- Guides the piston rod of a gripper's air cylinder where it leaves through the cylinder floor.
- The rod is hard-chromed and polished, 15.96 mm over the chrome, and slides 45.4 mm a stroke.
- The housing seat is 28 mm in diameter, with a circlip groove for DIN 472 28 x 1.2 above it. Up to 13 mm of length can be given between clip and seat floor.
- A rod seal of 22 mm outside diameter lies in a smaller recess under the seat floor. It must be replaceable from above without a press.
- Side load up to 1.4 kN at 8 bar, when only one jaw meets the part.
- Pneumatic grease, 5 to 90 °C. Quantity: 600 a year.

The seal lies under this bush, so the bush has to come out by hand. I turn the outside to 27.97 mm, a slip fit in the 28 mm seat, and leave the circlip to hold it. A pressed bush would need pulling at each seal change.

Phosphor bronze runs well on hard chrome with grease. The bore is 16 mm, which leaves 0.04 mm on the plated rod. At 11 mm long, less the edge breaks, the pressure is 1,400 N / (16 x 10.4 mm) = 8.4 MPa, low for this pairing, so the rest of the available length isn't needed.

Outside and bore are turned in one chucking, because any runout between them would push the rod off the cylinder's centre line. All edges are broken 0.3 mm, so the bush enters its seat easily and doesn't scrape the rod.

The part in FreeCAD (millimetres):

```python
"""Rod bush."""

import FreeCAD as App
import Part
from FreeCAD import Vector

BREAK = 0.3  # edge break
ROD_D = 16
ROD_BUSH_D, ROD_BUSH_L, ROD_BUSH_PLAY = 28, 11, 0.03  # a slip fit: it lifts out for a seal change
d = ROD_BUSH_D - ROD_BUSH_PLAY
bore = ROD_D
length = ROD_BUSH_L
edge = BREAK
bore_edge = BREAK

# half section in the XZ plane, turned about Z
points = [
    Vector(bore / 2 + bore_edge, 0, 0),
    Vector(d / 2 - edge, 0, 0),
    Vector(d / 2, 0, edge),
    Vector(d / 2, 0, length - edge),
    Vector(d / 2 - edge, 0, length),
    Vector(bore / 2 + bore_edge, 0, length),
    Vector(bore / 2, 0, length - bore_edge),
    Vector(bore / 2, 0, bore_edge),
]
profile = Part.Face(Part.makePolygon(points + [points[0]]))
part = profile.revolve(Vector(0, 0, 0), Vector(0, 0, 1), 360)

result = part
Part.show(result)
```
